Design the front cover of a small air cylinder. It closes the bore, guides and seals a 12 mm rod, and centres the cylinder on its bracket. Heights count from its inner face, toward the rod's tip.

- Housing: 34 mm seat, ending 0.3 mm behind the inner face at a step open to 33.2 mm, which stops the cover when there is no air; a retaining ring (DIN 472, 34 × 1.5) bears on the cover at 3.3 mm, and its lugs reach in to about 24.8 mm diameter.
- O-ring 31.5 × 1.2 against the seat.
- Bush 12 × 16 × 6, pressed in.
- Rod seal with wiper: groove 18.5 × 2.8 mm, mouth 16.5 × 0.8 mm at the outer end.
- Bracket bore 22 mm; the cover ends at 10.5 mm.
- A stop ring of 16 to 20 mm diameter strikes the inner face with up to 3.2 kN, 5 million times.
- Side load: 10 N on the rod at 114.5 mm, with the rod's other bearing at -6.45 mm.
- 15 bar proof pressure; 20,000 a year.

The repeated blow bends the flange where it meets the boss, so I turn the collar from wrought 6061-T6 and anodise it. The root gets a 1.2 mm radius, which ends at 24.4 mm diameter, just inside the ring's lugs. I estimate about 210 MPa there against a yield of 240 MPa. For 5 million blows yield is not the limit, though: bare 6061-T6 bears only about 180 MPa from zero that often, and anodising lowers this. The collar as drawn falls short by a seventh or more. Before it is made, the alloy must change to 7075-T6, which bears about 250 MPa bare, and a thin conversion coat must replace the anodising, which can take more than the sixth then to spare; its life must be tested.

The O-ring groove is 32.1 mm across, which squeezes the 1.2 mm cord by about a fifth. It lies nearer the inner face, so the thicker 1.0 mm land bears on the retaining ring.

The bush goes in from the front through the seal's mouth and stops on a 0.9 mm shoulder. It lies directly behind the seal groove, as far from the other bearing as the seal allows. At 10.35 mm between middles, the bush carries 117 N.

Pilot, flange, seal groove and bush seat are cut in one chucking, so they run true to each other.

The part in OpenSCAD (millimetres):

```openscad
// Collar. Front cover. z = 0 is its inner face.

$fn = 96;

EDGE = 0.3;  // broken edges
SEAT_D = 34;
RING_T = 1.5;
RING_LIP = 2.7;  // of body outside the groove, never under the standard's 2.6
FLANGE_T = 3.3;
FLANGE_D = SEAT_D - 0.07;
FLANGE_EDGE = 0.2;  // small, since one side bears on the ring and the other stops on the step
ROOT_R = 1.2;  // between flange and boss, where each blow bends the cover; the snap ring's lugs pass no larger one
COVER_DEPTH = RING_LIP + RING_T + FLANGE_T;  // to a cover's inner face, once the air has pushed it onto its ring
COVER_GROOVE_D = 32.1;
COVER_GROOVE_W = 1.5;
COVER_LAND = 0.8;  // on the air's side of the O-ring; the thicker land bears on the ring
BOSS_D = 22;  // pilot for the machine's bracket
BOSS_OUT = 3;
WIPER_D = 16.5;  // mouth in front of the rod seal
WIPER_LAND = 0.8;
GLAND_D = 18.5;  // groove of the rod seal
GLAND_W = 2.8;
BUSH_OD = 16;
BUSH_L = 6;
BUSH_STOP_D = 13;  // the shoulder that it is pressed to
BOSS_Z = COVER_DEPTH + BOSS_OUT;  // the collar's heights count from its inner face
GLAND_Z = BOSS_Z - WIPER_LAND;
BUSH_Z = GLAND_Z - GLAND_W - BUSH_L;

// The collar's half section: x is the radius, y the height.
module half() {
    polygon([
        // inner face
        [BUSH_STOP_D / 2 + EDGE, 0],
        [FLANGE_D / 2 - FLANGE_EDGE, 0],
        [FLANGE_D / 2, FLANGE_EDGE],
        // O-ring groove
        [FLANGE_D / 2, COVER_LAND],
        [COVER_GROOVE_D / 2, COVER_LAND],
        [COVER_GROOVE_D / 2, COVER_LAND + COVER_GROOVE_W],
        [FLANGE_D / 2, COVER_LAND + COVER_GROOVE_W],
        // flange's outer face and the root of the boss
        [FLANGE_D / 2, FLANGE_T - FLANGE_EDGE],
        [FLANGE_D / 2 - FLANGE_EDGE, FLANGE_T],
        for (a = [270 : -3.75 : 180])
            [BOSS_D / 2 + ROOT_R + ROOT_R * cos(a), FLANGE_T + ROOT_R + ROOT_R * sin(a)],
        // boss
        [BOSS_D / 2, BOSS_Z - EDGE],
        [BOSS_D / 2 - EDGE, BOSS_Z],
        // wiper's mouth
        [WIPER_D / 2 + EDGE, BOSS_Z],
        [WIPER_D / 2, BOSS_Z - EDGE],
        [WIPER_D / 2, GLAND_Z],
        // rod seal's groove
        [GLAND_D / 2, GLAND_Z],
        [GLAND_D / 2, GLAND_Z - GLAND_W],
        // bush's seat and shoulder
        [BUSH_OD / 2 + EDGE, GLAND_Z - GLAND_W],
        [BUSH_OD / 2, GLAND_Z - GLAND_W - EDGE],
        [BUSH_OD / 2, BUSH_Z],
        [BUSH_STOP_D / 2, BUSH_Z],
        [BUSH_STOP_D / 2, EDGE]
    ]);
}

module collar() {
    rotate_extrude() half();
}

collar();
```
